We lose too much heat out of the back of the wafer heater. I need a reflecting layer that lies loose in the heater's can, behind the heating element.

The can's bore is 73 mm. Ceramic rings, 72 mm outside, 67 mm inside and 5 mm high, lie above and below the layer and hold it by its rim. Three ceramic tubes of 2.8 mm pass through the middle: one on the axis and one 3 mm to each side of it. They carry the current and the thermocouple, and nothing may press on them.

The element reaches about 1,430 °C for some minutes and 860 °C for hours, in ultra-high vacuum. The layer must not give off vapour that could reach the wafer. Each heater has two, so 20 a year.

At these temperatures stainless steel is close to melting and gives off manganese. Tantalum melts near 3,000 °C and has a very low vapour pressure, so the shield is tantalum foil.

It is a flat washer, laser-cut, with nothing to bend or join. It carries only its own weight between the ceramic rings, so 0.3 mm is thick enough, and thin foil heats up quickly.

The outside is 72.8 mm, which leaves 0.1 mm all round in the can and lets little radiation past the edge. The rim reaches 2.9 mm past the ceramic rings' 67 mm opening, so it cannot drop through.

The three tubes together span 8.8 mm. A 12 mm hole clears them by 1.6 mm on each side, or 1.5 mm if the foil shifts by its play. The hole opens less than 3 % of the area.

The model, in CadQuery:

```python
"""Heater shield."""

import cadquery as cq

FOIL = 0.3
HEATER_BORE = 73


def ring(outer, inner, length):
    """A plain ring, tube or (with no bore) rod, along z from 0."""
    profile = cq.Workplane("XY").circle(outer / 2)
    if inner:
        profile = profile.circle(inner / 2)
    return profile.extrude(length)


result = ring(HEATER_BORE - 0.2, 12, FOIL)
```
